- A 35 kg wafer robot hangs from this plate in a machine deck. 300 a year.
- Datum: plate centre, x to the right. The deck has M6 threads at (±111, ±111).
- The left upright below is 150 wide. It has M6 threads at x −103, y ±33.5 and ±65, and two 5 mm pins at y ±49 that stand 5 proud.
- The right upright has M6 threads at x 103, y 0 and ±30.
- A column 134 across lifts and turns through the middle. Air is drawn down round it, so the gap must be small and even.
- Two buffers, 16 across, strike the underside at (−57, ±58) with up to 2,150 N in all.
- The robot must be levelled on the deck. A pinned jig, set on from above, finds the column's zero direction.
- Clean room: no screw head may stand above the top.

Hanging the robot and stopping its lift are both bending jobs, so this is a milled 6061-T6 plate, 260 square and 12 thick. The buffers push 46 from the left upright's screws. Less the holes, 96 of its 150 width remains: 2,150 × 46 / (96 × 12² / 6) = 43 MPa, well inside the alloy's strength.

The hole is 137, which leaves 1.5 round the column. Eleven counterbores, 6.5 deep, hide the 6 high M6 heads and leave 5.5 of metal under them.

Eight M6 levelling threads stand in pairs, 11.5 from each deck screw, so that each screw pulls against jacks close by. The outermost lie 122.5 from the centre lines, which with 7.5 of edge gives the 260. Two reamed holes take the upright's pins. Three blind 4 mm holes on a 79 radius take the jig, and being blind they open no second way for the air.

The part in CadQuery (millimetres):

```python
"""Mounting plate."""

import math
import cadquery as cq


def polar(radius, angle, about=(0, 0)):
    return about[0] + radius * math.cos(math.radians(angle)), about[1] + radius * math.sin(math.radians(angle))


def grid(xs, ys):
    return [(x, y) for x in xs for y in ys]


def pair(offset, middle=0):
    return middle - offset, middle + offset


TURN_POSE = 2
TURN_ZERO = 30
CLEAR = {2.5: 2.9, 3: 3.4, 4: 4.5, 5: 5.5, 6: 6.6}
COUNTERBORE = {2.5: 5, 3: 6.5, 4: 7.6, 5: 10, 6: 11}
GRIP = 0.02
REAMING = 0.2  # the drill before a reamer is this much smaller
LEAD_IN = 0.5  # chamfer on bores and spigots
EDGE = 0.5
PLATE_SQUARE, PLATE_THICK, PLATE_CORNER = 260, 12, 20
MOUNT_SQUARE, JACK_OFFSET = 222, 11.5
MOUNT_HOLES = grid(pair(MOUNT_SQUARE / 2), pair(MOUNT_SQUARE / 2))
JACK_HOLES = grid(pair(MOUNT_SQUARE / 2 + JACK_OFFSET), pair(MOUNT_SQUARE / 2)) + grid(pair(MOUNT_SQUARE / 2), pair(MOUNT_SQUARE / 2 + JACK_OFFSET))
FRAME_ROW = 103
SPINE_SCREWS = grid([-FRAME_ROW], [*pair(33.5), *pair(65)])
STAY_SCREWS = grid([FRAME_ROW], [0, *pair(30)])
FRAME_SINK = 6.5
FRAME_DOWELS = grid([-FRAME_ROW], pair(49))
FRAME_DOWEL_D, FRAME_DOWEL_PROUD = 5, 5
ZERO_HOLES = [polar(79, TURN_POSE + TURN_ZERO - 90 + a) for a in (0, *pair(42))]  # for the pins of the turn axis's zero jig
ZERO_D, ZERO_DEPTH = 4, 6
COLUMN_GAP = 1.5
COLUMN_D = 134


def dowel_holes(d, depth, at=FRAME_DOWELS):
    """Reamed blind holes; the drill goes 1 further."""
    drill = round(d) - REAMING
    hole = (
        cq.Workplane("XZ")
        .polyline([
            (0, 0),
            (d / 2, 0),
            (d / 2, depth),
            (drill / 2, depth),
            (drill / 2, depth + 1),
            (0, depth + 1 + 0.3 * drill),
        ])
        .close()
        .revolve(360, (0, 0, 0), (0, 1, 0))
        .val()
    )
    return cq.Workplane("XY").pushPoints(at).eachpoint(lambda loc: hole.moved(loc))


plate = (
    cq.Workplane("XY")
    .rect(PLATE_SQUARE, PLATE_SQUARE)
    .extrude(PLATE_THICK)
    .edges("|Z")
    .fillet(PLATE_CORNER)
    .faces(">Z")
    .edges()
    .chamfer(EDGE)
)

plate = (
    plate.faces(">Z")
    .workplane(origin=(0, 0, 0))
    .hole(COLUMN_D + 2 * COLUMN_GAP)
    .faces("<Z")
    .edges(cq.selectors.RadiusNthSelector(-1))
    .chamfer(LEAD_IN)
)

plate = (
    plate.faces(">Z")
    .workplane(origin=(0, 0, 0))
    .tag("top")
    .pushPoints(MOUNT_HOLES + SPINE_SCREWS + STAY_SCREWS)
    .cboreHole(CLEAR[6], COUNTERBORE[6], FRAME_SINK)
    .workplaneFromTagged("top")
    .pushPoints(JACK_HOLES)
    .hole(6)  # M6 levelling screws
    .workplaneFromTagged("top")
    .pushPoints(ZERO_HOLES)
    .hole(ZERO_D, ZERO_DEPTH)
)

plate = plate.cut(dowel_holes(FRAME_DOWEL_D + GRIP, FRAME_DOWEL_PROUD + 1))

result = plate
```
